The microphone of a speaker that also takes calls sits on a circuit board, away from the wall. It must hear the caller through a pinhole, and as little as possible of the sound inside the housing.

Datum: the microphone's centre on the board's surface.

- The microphone is a round can, 4 mm in diameter and 1.3 mm high, with its port in the middle of the top.
- The wall's inner face is 8.4 mm away, square to the board. Its pinhole is 1.1 mm in diameter, 1.3 mm above the board.
- At the wall, a moving button's flange comes within 1.4 mm of the line from microphone to pinhole.
- The board goes in with this part already on it: tilted by 6 degrees, it moves 1.2 mm towards the wall, and then swings flat about its end at the wall.
- No glue; nothing may load the solder joints noticeably.
- 50,000 a year.

The part has to seal at both ends without glue, so it is moulded in soft silicone. A round cap, 5.6 mm wide, grips the can with a pocket 0.1 mm undersize. A nose runs from it to the wall and is 0.25 mm longer than the gap. The board's move towards the wall presses it lightly round the pinhole, and the swing then squares its end to the wall.

The nose is 2.4 mm wide, which keeps it 0.2 mm from the button's flange. It is 2.6 mm high, so its 1.3 mm bore lies at the pinhole's height. The bore is a little wider than the pinhole and tolerates a small misalignment.

The can's top is level with the middle of the bore. The pocket is therefore 2 mm deep, leaving 0.7 mm of air above the can, and sound passes over its edge to the port. A small lead-in at the pocket's mouth helps it over the can.

The model, in build123d:

```python
"""Microphone duct. A rubber cap on the microphone. Its nose, along -x, is pressed on the wall round the pinhole."""

import math
from build123d import *

DRAFT = 0.75  # degrees, on the shells
HEAD_W = 55
HEAD_D = 45
HEAD_WALL = 1.8
STRIP_Y = -14.5
RUN = 0.2
FIT = 0.15
MIC_X = -17.2
MIC_D = 4
DUCT_D, DUCT_W, DUCT_H, DUCT_BORE, DUCT_GRIP, DUCT_SQUEEZE = 5.6, 2.4, 2.6, 1.3, 0.1, 0.25


def tan(degrees):
    return math.tan(math.radians(degrees))


def head_inset(y):
    """How far the head's draft has drawn its sides in at y."""
    return (y + HEAD_D / 2) * tan(DRAFT)


SIDE_X = -HEAD_W / 2 + head_inset(STRIP_Y)


def inward(x):
    """A sketch plane at x that looks toward -x; its axes are y and -z."""
    return Plane((x, 0, 0), x_dir=(0, 1, 0), z_dir=(-1, 0, 0))


def posts(plane, spots, d, length, taper=0.5, mouth=0, foot=0):
    """Round bosses, pins or holes that stand on a plane. mouth: a hole's lead-in at the plane; foot: a boss's blend into it."""
    root, tip, flare = d / 2, d / 2 - length * tan(taper), mouth or foot
    rim, side = (root + flare, 0), (root - flare * tan(taper), flare)
    with BuildPart() as one:
        with BuildSketch(Plane.XZ):
            with BuildLine():
                Polyline(side, (tip, length), (0, length), (0, 0), rim)
                if foot:
                    RadiusArc(rim, side, 1.05 * foot)
                elif mouth:
                    Line(rim, side)
            make_face()
        revolve(axis=Axis.Z)
    with BuildPart() as part:
        with Locations(*[plane.location * Pos(*spot) for spot in spots]):
            add(one.part)
    return part.part


DUCT_L = MIC_X - SIDE_X - HEAD_WALL + DUCT_SQUEEZE

with BuildPart() as part:
    with BuildSketch():
        Circle(DUCT_D / 2)
        Rectangle(DUCT_L, DUCT_W, align=(Align.MAX, Align.CENTER))
    extrude(amount=DUCT_H)
    add(posts(Plane.XY, [(0, 0)], MIC_D - DUCT_GRIP, (DUCT_H + DUCT_BORE) / 2 + FIT / 3, 0, mouth=RUN), mode=Mode.SUBTRACT)
    add(posts(inward(0), [(0, -DUCT_H / 2)], DUCT_BORE, DUCT_L, 0), mode=Mode.SUBTRACT)

result = part.part
```
